Two parallel rails under the gripper head carry the bearings of the sack claws; design the rail. Yearly need: 400.

Along the rail, from its middle: M8 screws from the plate above hold it at ±105 mm. Below it hang two bearing blocks, centred at ±225 mm, each 127 mm long with two M8 screws about 99 mm apart. Their shaft axis is 33.3 mm under the rail. The fitter has to slide the blocks to line up the claw shafts. One of the two rails also carries a vacuum unit on its outer side, with M8 screws 136 mm apart.

Sideways the rail must fit between 95 and 132 mm from the head's centre. Each bearing pulls with up to 0.9 kN along the rail and 0.3 kN downward. Every kilogram here is lost from the payload.

Sliding bearings, screws from above and a unit on the side: all of that calls for slots rather than drilled holes. A standard slotted extrusion in 6063-T6, 30 x 60 mm with 8 mm slots, has one above, one below and two on each side. It only has to be sawn, and the same rail serves both places.

It stands upright, 60 mm high, because the load bends it vertically. The bearing's pull acts 63 mm below the rail's centre line, 57 N m, and the weight adds 0.3 kN x 120 mm = 36 N m. On a section modulus of about 9 cm³ this makes some 10 MPa. The 30 mm width fits the gap.

At 680 mm the rail reaches 51 mm past the bearing feet at either end. Slot nuts go in from the open ends, so the ends stay plain.

The part in FreeCAD (millimetres):

```python
"""Head profile."""

import math
import FreeCAD as App
import Part
from FreeCAD import Vector

PROFILE_LENGTH = 680
PROFILE = (30, 60)


def polar(r, degrees):
    return r * math.cos(math.radians(degrees)), r * math.sin(math.radians(degrees))


def outline(corners):
    """A closed outline through corners (y, z)."""
    points = [Vector(-PROFILE_LENGTH / 2, y, z) for y, z in corners]
    return Part.Face(Part.makePolygon(points + points[:1]))


def profile_section():
    """Outline and bores of the 30 x 60 slot 8 profile."""
    a, b = PROFILE[0] / 2, PROFILE[1] / 2
    slot = [(-4.1, 0), (-4.1, 2.2), (-8.2, 2.2), (-8.2, 5), (-4.2, 9), (4.2, 9), (8.2, 5), (8.2, 2.2), (4.1, 2.2), (4.1, 0)]
    half = [*((u, v - b) for u, v in slot), (a, -b), *((a - v, u + z) for z in (-a, a) for u, v in slot), (a, b)]
    return half + [(-y, -z) for y, z in half], [[(y, z + dz) for y, z in (polar(3.4, 45 * k) for k in range(8))] for dz in (-a, a)] + [[(-12, -4), (0, -7), (12, -4), (12, 4), (0, 7), (-12, 4)]]


corners, bores = profile_section()
along = Vector(PROFILE_LENGTH, 0, 0)
profile = outline(corners).extrude(along)
profile = profile.cut([outline(b).extrude(along) for b in bores])

result = profile
Part.show(result)
```
